- Hangs a rigid, welded fender ring of about 2.5 kg from a robot's deck, at one of four places.
- Datum: y = 0 on the inside of the deck's side skirt, pointing outward; z = 0 under the fender; x = 0 midway.
- Skirt: 2 mm sheet, lower edge at z 6, with M4 screws at x ±105.5, z 20.
- Fender: M5 studs pointing down at x ±100, y 14. Its inner edge is at y 3.5 in a notch 253 mm long, with its middle at x = 0, and at y -4 beyond the notch.
- Deck and ring may differ in width, so the studs can stand 1.5 mm off either way in y.
- The tub's wall is at y -8; screws and nuts have to fit before it.
- Shaken on paving, sprayed by the wheels.
- 240 a year.

Two welded or folded assemblies never agree exactly in width, and forcing them together would bend the skirt. This angle takes up the difference: its upright lies flat on the skirt, and its foot reaches out below the skirt's edge and under the fender. The foot's slots are 8.5 x 5.5 mm, giving each stud 1.5 mm either way. The skirt screws are tightened first, the stud nuts last.

Laser-cut 5052-H32 of 2 mm with one bend is ample for a quarter of 2.5 kg. It is 250 mm long, to span both screw pairs and still stand in the fender's notch, with 1.5 mm free at each end. The inside bend radius is 2 mm, so the fender's edge at 3.5 mm only just clears it when shifted by 1.5 mm.

Clinch nuts M4 sit in the upright. Sheet and nut together take 4 of the 8 mm before the tub. The screws reach further: M4 x 8, put through the 2 mm skirt, take 6 mm, and screws of 10 mm would touch the tub. Powder coat protects it from spray.

The model, in CadQuery:

```python
"""Fender hanger. Angle that lies flat on the inside of the deck's skirt (y = 0) and under a fender (z = 0); its slots take up the widths of deck and ring.
Here y points inward, opposite to the brief's y: the foot and its slots lie at negative y."""

import cadquery as cq

T_BODY = 2
CLEAR = {3: 3.4, 4: 4.5, 5: 5.5, 6: 6.6, 8: 9, 10: 11}  # clearance holes
CLINCH = {4: (5.4, 7.9, 2), 5: (6.4, 8.7, 2), 6: (8.7, 11, 4)}  # hole, body, height
SKIRT_SCREW_X = (-435, -224, 224, 435)
SKIRT_SCREW_Z = 481
FENDER_Z = 463
HANGER = (250, 30, 31)
HANGER_X = sum(SKIRT_SCREW_X[2:]) / 2
HANGER_STUD = (100, 14)
HANGER_PLAY = 1.5

HANGER_STUDS = [(s * HANGER_STUD[0], -HANGER_STUD[1]) for s in (-1, 1)]

length, foot, height = HANGER

# bent angle, with an inside bend radius of one sheet thickness
hanger = (
    cq.Workplane("YZ")
    .moveTo(-foot, 0)
    .lineTo(-foot, -T_BODY)
    .lineTo(-T_BODY, -T_BODY)
    .tangentArcPoint((T_BODY, T_BODY), relative=False)
    .lineTo(T_BODY, height)
    .lineTo(0, height)
    .lineTo(0, T_BODY)
    .tangentArcPoint((-T_BODY, 0), relative=False)
    .close()
    .extrude(length / 2, both=True)
    .edges("|Z and <Y")
    .fillet(3)
    .edges("|Y and >Z")
    .fillet(3)
)

# slots in the foot
slots = (
    cq.Workplane("XY")
    .pushPoints(HANGER_STUDS)
    .slot2D(2 * HANGER_PLAY + CLEAR[5], CLEAR[5], 90)
    .extrude(-T_BODY)
)

# clinch holes in the upright
holes = (
    cq.Workplane("XZ")
    .pushPoints([(x - HANGER_X, SKIRT_SCREW_Z - FENDER_Z + T_BODY) for x in SKIRT_SCREW_X[2:]])
    .circle(CLINCH[4][0] / 2)
    .extrude(-T_BODY)
)

result = hanger.cut(slots).cut(holes)
```
